A heavy beam slides on rails inside a frame. If a guide carriage breaks, solid stops on the beam must land on the rail and hold it. One more of these stops meets the buffer at either end of the travel.

Distances are from the outer face of the beam's side plate.

- The rail lies alongside, from 47 to 91 mm out. The seat it is bolted to begins at 83 mm and must not be touched.
- A failed carriage puts up to 50 kN on one stop, up or down.
- The buffer's 70 mm plunger is centred 55 mm out and pushes along the beam with 80 kN.
- Room along the beam: 80 mm.
- Never serviced; five on each beam, 60 a year.

One block can do both jobs if it is equally strong up, down and along the beam, so I start from square bar.

The length follows from the rail. At 80 mm the block overlaps the rail by 33 mm and stays 3 mm off the seat.

The buffer sets the section: 80 kN × 55 mm = 4.4 kN m at the side plate. A 60 mm square has a section modulus of 36,000 mm³, so the stress is 122 MPa. A carriage failure is milder, 50 kN at about 63 mm, or 88 MPa. S355 carries both with a margin for shock. The 60 mm also fits the room along the beam.

There are no holes and no machined faces. The bar is sawn to length, welded to the side plate and painted with it.

The weld has less metal than the bar, so its size matters: fillets of 6 mm throat along both faces that lie across the load, and along one side between them. Their section modulus is 6 × 4,200 = 25,200 mm³. The buffer's moment puts 175 MPa on them and its push 80 kN / (180 × 6 mm²) = 74 MPa, together 190 MPa. Fillets on S355 may bear about 240. Their legs are 8.5 mm, so block and welds take at most 77 mm along the beam.

CAD program (OpenSCAD, mm):

```openscad
// Catch. The origin is the block's centre; x runs along the beam, and the end at y = -40 is welded to the side plate.

$fn = 96;

catch_size = [60, 80, 60];

module catch() {
    cube(catch_size, center = true);
}

catch();
```
